On a drone's rotor head two short links make the upper swashplate ring turn with the mast, and this part is the hinged upper end of such a link. It swings up to 35° each way on a fixed brass bush, 4.46 mm in diameter with 6.25 mm between its shoulders; square to that axis, 27.2 mm away, lies the link's ball, whose bought plastic end has an M3 female thread and a face 12.2 mm from the hinge axis. The ring's drag is taken as 10 N at the ball, along the hinge axis, the head turns at up to 1,000 rpm in the open air, and two per aircraft make 120 a year.

The drag pushes along the hinge axis, so it tries to tip the part on its bush: 10 N x 27.2 mm = 0.27 Nm. A long bearing resists that best, so the part fills the bush's length. It is 6 mm thick, which leaves 0.25 mm of end play.

It is milled from aluminium 6061-T6 and anodised. The hole is 4.5 mm, a close running fit on the bush, with 1.75 mm of metal at its sides. The hinge end is rounded so that it can swing.

Towards the ball the body narrows from 8 to 6 mm and ends 12 mm from the axis, just short of the plastic end. An M3 stud joins the two. Its thread is 6.5 mm deep, and the drilled core stops 1 mm before the hinge hole, so the bore stays whole.

The model, in FreeCAD:

```python
"""Driver knuckle. The hinged top of a driver link: it swings about z, and its stud lies along x."""

import math

import FreeCAD as App
import Part
from FreeCAD import Vector

GRIP_THREAD = (26, 1)
DRIVER_T = 6
KNUCKLE = 12
BUSH_D = 4.5
THREAD_PITCH = {2.5: 0.45, 3: 0.5, 4: 0.7, 5: 0.8, 6: 1.0, 8: 1.25, GRIP_THREAD[0]: GRIP_THREAD[1]}
X = Vector(1, 0, 0)
Z = Vector(0, 0, 1)


def turned(points):
    """A profile (radius, z) revolved about z."""
    wire = Part.makePolygon([Vector(r, 0, z) for r, z in points + points[:1]])
    return Part.Face(wire).revolve(Vector(0, 0, 0), Z, 360)


def drill(d, depth):
    """A drilled hole with its point, down from the origin."""
    return turned([(0, 0), (d / 2, 0), (d / 2, -depth), (0, -depth - 0.3 * d)])


def bore(d, depth):
    """A hole with a flat floor, down from the origin."""
    return Part.makeCylinder(d / 2, depth, Vector(0, 0, -depth))


def tap(size, depth):
    """A blind metric thread, and the core hole under it."""
    core = drill(size - THREAD_PITCH[size], depth + 3 * THREAD_PITCH[size])
    return bore(size, depth).fuse(core).removeSplitter()


# Outline, with the two corners at the back rounded
r = 3.9
c = 4 - r
m = c + r * math.sqrt(0.5)
z = -DRIVER_T / 2
sides = Part.makePolygon([
    Vector(-c, -4, z),
    Vector(3, -4, z),
    Vector(KNUCKLE, -3, z),
    Vector(KNUCKLE, 3, z),
    Vector(3, 4, z),
    Vector(-c, 4, z),
])
back = [
    Part.Arc(Vector(-c, 4, z), Vector(-m, m, z), Vector(-4, c, z)).toShape(),
    Part.LineSegment(Vector(-4, c, z), Vector(-4, -c, z)).toShape(),
    Part.Arc(Vector(-4, -c, z), Vector(-m, -m, z), Vector(-c, -4, z)).toShape(),
]
outline = Part.Wire(sides.Edges + back)

knuckle = Part.Face(outline).extrude(Vector(0, 0, DRIVER_T))
knuckle = knuckle.cut(Part.makeCylinder(BUSH_D / 2, DRIVER_T, Vector(0, 0, z)))

stud_hole = tap(3, 6.5)
stud_hole.Placement = App.Placement(Vector(KNUCKLE, 0, 0), App.Rotation(Z, X))
knuckle = knuckle.cut(stud_hole).removeSplitter()

result = knuckle
Part.show(result)
```
